- A thigh cuff is split behind the leg into a shell and a wing. This part joins the two and sets how wide the cuff is.
- Datum: the cuff's centre line at its narrowest setting; x sideways.
- Wing: two 5.5 mm holes at x = −38 and −22.
- Shell: two 5.5 mm holes at x = −4 and 16. From there it must move away from the wing by up to 30 mm, in steps of 10 mm or less.
- Screws are M5 and enter from the leg's side. A therapist changes the setting with a key and can't reach behind.
- The part lies in a rib 8 mm deep on the cuff's back and mustn't stand out of it. The rib is 32 mm high there, and its back is flat from x = −46 to 16.
- Load: the strap pulls the wing forward with 65 N at x = −62.
- 120 a year; sweat and cleaning agents.

Nobody can hold a nut behind the cuff, so the bar itself carries the threads. It is a flat strip, 98 × 22 × 6 mm, let 6 mm deep into the 8 mm rib.

Two M5 threads at −38 and −22 stay with the wing. The shell's two screws are 20 mm apart, so one row of six threads at 10 mm pitch, from −4 to 46, gives all four settings.

The strip needs a longer flat on the shell's side. At the narrowest setting it reaches x = 53, but the rib in the brief curves away from x = 16, and on that rib the strip's last 22 mm stand free behind the cuff, where they can catch clothes. The widest setting needs that length, so the shell's designer is asked to run the rib on flat to x = 55, 2 mm past the strip's end. On that rib the strip lies flush at all four settings, since the wider ones only draw its end back from there. Until the shell has that rib, the strip doesn't meet the brief, so the rib must be changed before the parts are made.

The widest setting loads it most. The shell's nearer screw is then at x = 26, 88 mm from the strap's pull: 65 × 88 = 5,700 Nmm. Across a thread hole the section is 17 × 6 mm, and the stress is 5,700 / (17 × 6² / 6) = 56 MPa. The 6 mm also gives each thread 1.2 diameters of length, which suits screws that are undone often in 7075-T6. The strip is laser-cut, drilled, tapped and anodised against sweat.

The part in CadQuery (millimetres):

```python
"""Cuff width bar."""

import cadquery as cq

WING_STEP = 10
WING_STEPS = 3
WIDTH_BAR = (4, 0, 98, 22, 5)
WIDTH_BAR_T = 6
WIDTH_SCREWS = [-38, -22, -4, 16]
WIDTH_THREADS = [(x, 0) for x in (*WIDTH_SCREWS[:2], *range(WIDTH_SCREWS[2], WIDTH_SCREWS[3] + WING_STEPS * WING_STEP + 1, WING_STEP))]

x, y, w, h, r = WIDTH_BAR

result = (
    cq.Workplane("XY", origin=(x, y, 0))
    .box(w, h, WIDTH_BAR_T, centered=(True, True, False))
    .edges("|Z")
    .fillet(r)
    .faces(">Z")
    .workplane(origin=(0, 0, 0))
    .pushPoints(WIDTH_THREADS)
    .hole(5)
)
```
